Foot of a robot arm on a moving carriage. Origin: the foot axis, at the carriage's seat, which is milled 2 mm deep from x = −315 to 315 and y = −330 to 500.

- Carriage: M20 threads at (±274, ±205) and (±250, ±262); 16 mm pins at (215, 225) and (−215, −225). The arm must lift off without dismantling.
- On top: the foot reducer's output at z = 185, with a 180 mm spigot and 16 M16 threads on 300 mm.
- Inside: 1.7 m of loose cable bundle, 42 mm thick, coils at up to 190 mm radius and rises through the reducer.
- Cables enter by a 372 × 172 mm plug panel, upright, near y = 485. Six M6 screws hold it, at x = 0 and ±177, z = 13 and 167. Two earth wires end on M6 screws next to it.
- Crash stop at radius 322 mm, 82° from x, standing at z = 141: with its crush tubes 302 mm long and 60 mm wide. It pushes along its length with 67 kN. One M6 screw holds it from below, and shears in a crash.
- Loads: 25 kN m tilting when the shoulder brakes at its peak, 9.8 kN m of torque about the axis.
- 200 a year, in coolant mist.

The base is a stiff ring and a cable room at once, so it is a hollow ductile iron casting. Printed sand forms room, plug box and stop trough in one mould without draft. Two set-ups on a gantry machine mill it. Its four M10 fixture holes open into the cable room, and are closed with sealing plugs afterwards.

A cone with walls about 20 mm thick leads the tilting moment from the 35 mm top plate into a 35 mm foot. Between plate and cone the roof is a ring 18 mm thick and 58 mm wide. The tilting loads it with 25,000,000 / (π × 200²) = 199 N/mm, which bends it with 6 × 199 × 29 / 18² = 107 MPa, under half of the iron's yield of about 250 MPa. Inside, the cone is wide enough for the coil.

The reducer's M16 screws come up from inside, which leaves the outside smooth but means that the base joins the reducer before it meets the carriage. At about 110 kN each their friction holds 16 × 110 × 0.15 × 0.15 = 40 kN m. The M20 bolts stand outside the cone, where a hex key reaches them from outside.

The trough's end walls, 20 mm thick, back up the crush tubes.

Without a drain, coolant gathers in the trough up to 44 mm deep, and seeps past the stop's screw into the cable room. So the end wall near x = 205, which stands outside the plug box, has a 6 mm drain hole. It reaches 1 mm below the floor, and lies 15 mm beside the wall's middle, where the crush tube does not cover it. The trough's other half drains past the stop, which leaves 1 mm free on either side. The screw's head is set in sealant. Coolant also stands in the carriage's seat, so the sole is bedded in a sealing compound that does not harden, and the arm still lifts off.

CAD program (CadQuery, mm):

```python
"""Base."""

import math
import cadquery as cq

STOCK = 3                                    # left on castings for machining
LEAD = 0.8                                   # lead-in at the mouth of a seat


def polar(radius, angle):
    return radius * math.cos(math.radians(angle)), radius * math.sin(math.radians(angle))


def block(x0, x1, y0, y1, z0, z1, r, plane="XY"):
    """A block with rounded upright corners, between limits on a level plane."""
    return (
        cq.Workplane(plane)
        .workplane(offset=z0)
        .moveTo((x0 + x1) / 2, (y0 + y1) / 2)
        .rect(x1 - x0, y1 - y0)
        .extrude(z1 - z0)
        .edges("|Z")
        .fillet(r)
    )


def spin(profile):
    """Revolves corners (radius, z) about Z."""
    return cq.Workplane("XZ").polyline(profile).close().revolve(360, (0, 0, 0), (0, 1, 0))


def level(z, x=0, y=0):
    return cq.Workplane("XY", origin=(x, y, z))


SPIGOT = 180
BASE_BOLTS = [(sx * x, sy * y) for sx in (-1, 1) for sy in (-1, 1) for x, y in ((274, 205), (250, 262))]
BASE_PINS = [(s * 215, s * 225) for s in (-1, 1)]                    # a round and a diamond pin
BASE_TOP, BASE_PLATE, BASE_FOOT, BOX_END, BOX_HALF, BOX_HEIGHT = 185, 35, 35, 485, 190, 180
PANEL_PLANE = cq.Plane(origin=(0, BOX_END, BOX_HEIGHT / 2), xDir=(-1, 0, 0), normal=(0, 1, 0))
STRAP_X = 40
STOP_RADIUS = 322
STOP_ANGLE = -8
HORN_Z = 141
HORN_HALF = 42
HORN_WIDTH = 60
HORN_PAD = 16
CRUSH_TUBE = 40
CRUSH_LENGTH = 115
CRUSH_RISE = 24
CRUSH_SOCKET = 6
TROUGH, TROUGH_WIDTH, TROUGH_END = HORN_HALF - CRUSH_SOCKET + CRUSH_LENGTH + 0.5, HORN_WIDTH + 4, CRUSH_RISE + CRUSH_TUBE / 2
HORN_SEAT = cq.Plane(
    origin=(*polar(STOP_RADIUS, 90 + STOP_ANGLE), HORN_Z),
    xDir=(*polar(1, 180 + STOP_ANGLE), 0),
    normal=(0, 0, 1),
)
# On the end wall outside the plug box, beside the crush tube; the hole reaches 1 below the trough's floor
_drain = cq.Plane(
    origin=HORN_SEAT.toWorldCoords((-TROUGH - 20, -15, 2)),
    xDir=(0, 0, 1),
    normal=HORN_SEAT.xDir * -1,
)


def trough(half_length, half_width, z0, z1, r):
    return block(-half_length, half_length, -half_width, half_width, z0, z1, r, HORN_SEAT)


trough_walls = (
    trough(TROUGH + 20, TROUGH_WIDTH / 2 + 12, -HORN_PAD, TROUGH_END, 20)
    .faces("<Z").edges().fillet(5)
    .faces(">Z").edges().fillet(3)
)

# The room inside the casting
under, bore = BASE_TOP - BASE_PLATE - STOCK, SPIGOT / 2 - STOCK
panel_opening = (
    cq.Workplane(PANEL_PLANE)
    .workplane(offset=-30)
    .rect(330, 130)
    .extrude(30 + STOCK)
    .edges("|Y")
    .fillet(12)
)
base_room = (
    spin([(0, -STOCK), (282, -STOCK), (236, 160), (178, 160), (170, under), (bore, under), (bore, BASE_TOP + STOCK), (0, BASE_TOP + STOCK)])
    .edges(cq.selectors.RadiusNthSelector(-2)).fillet(12)
    .union(block(10 - BOX_HALF, BOX_HALF - 10, 280, BOX_END - 18, -STOCK, BOX_HEIGHT - 10, 10))
    .union(block(-120, 120, 180, 290, -STOCK, 150, 5))
    .union(panel_opening)
    .cut(trough_walls)
)

# The casting
a, b, cut = 305, 320, 60
foot = (
    level(-STOCK)
    .rect(2 * a, 2 * b)
    .extrude(BASE_FOOT + STOCK)
    .edges("|Z").chamfer(cut)
    .edges("|Z").fillet(15)
    .faces(">Z").edges().fillet(5)
)
body = (
    spin([(0, 20), (303, 20), (303, BASE_FOOT), (290, BASE_FOOT), (252, BASE_TOP - 7), (200, BASE_TOP - 7), (196, BASE_TOP + STOCK), (0, BASE_TOP + STOCK)])
    .edges(cq.selectors.RadiusNthSelector(2)).fillet(18)
    .edges(cq.selectors.RadiusNthSelector(-2)).fillet(12)
)
plug_box = block(-BOX_HALF, BOX_HALF, 268, BOX_END + STOCK, -STOCK, BOX_HEIGHT, 4).faces(">Z").edges().fillet(3)
neck = block(-134, 134, 150, 290, 20, 166, 12).faces(">Z").edges().fillet(10)
casting = (
    foot.union(body)
    .union(plug_box)
    .union(trough_walls)
    .union(neck)
    .cut(base_room)
    .cut(trough(TROUGH - STOCK, TROUGH_WIDTH / 2, STOCK, TROUGH_END + 1, 10))
)

# Machined faces and seats
sole = level(-2 * STOCK, y=85).rect(630, 830).extrude(2 * STOCK)          # bedded in a sealing compound that does not harden
screw_land = level(BASE_TOP - BASE_PLATE - 2 * STOCK).circle(175).extrude(2 * STOCK)
reducer_face = level(BASE_TOP).rect(420, 420).extrude(2 * STOCK)
r = SPIGOT / 2
reducer_pilot = spin([(0, BASE_TOP - 8), (r, BASE_TOP - 8), (r, BASE_TOP - LEAD), (r + LEAD, BASE_TOP), (r + LEAD, BASE_TOP + 0.5), (0, BASE_TOP + 0.5)])
panel_face = cq.Workplane(PANEL_PLANE).rect(2 * BOX_HALF + 20, BOX_HEIGHT + 20).extrude(2 * STOCK)
piece = (
    casting.cut(sole)
    .cut(screw_land)
    .cut(reducer_face)
    .cut(reducer_pilot)
    .cut(panel_face)
    .cut(trough(TROUGH, TROUGH_WIDTH / 2 - 1, 0, TROUGH_END + 2 * STOCK, 10))
)

# Fixture holes, M10
piece = piece.copyWorkplane(level(BASE_TOP - 7)).polarArray(214, 45, 360, 4).hole(10, 18)
# Anchor bolts, M20
piece = piece.copyWorkplane(level(BASE_FOOT)).pushPoints(BASE_BOLTS).cboreHole(22, 40, 2, BASE_FOOT + STOCK)
# Output screws, M16
piece = piece.copyWorkplane(level(BASE_TOP)).polarArray(150, 0, 360, 16).hole(17.5, BASE_PLATE + STOCK)
# Panel screws, M6
piece = piece.copyWorkplane(cq.Workplane(PANEL_PLANE)).rarray(177, 154, 3, 2).cboreHole(5, 6, 11, 14)
# Earth screw and strap screw, M6
piece = piece.copyWorkplane(level(BOX_HEIGHT)).pushPoints([(-150, 430), (STRAP_X, 430)]).hole(6, 10)
# Pins
piece = piece.copyWorkplane(level(BASE_FOOT)).pushPoints(BASE_PINS).hole(16, BASE_FOOT)
# Trough drain
piece = piece.copyWorkplane(cq.Workplane(_drain)).pushPoints([(0, 0)]).hole(6, 20 + STOCK)
# Horn screw, M6; its head is set in sealant
piece = piece.copyWorkplane(cq.Workplane(HORN_SEAT)).pushPoints([(0, 0)]).hole(6.6, HORN_PAD + STOCK)

result = piece
```
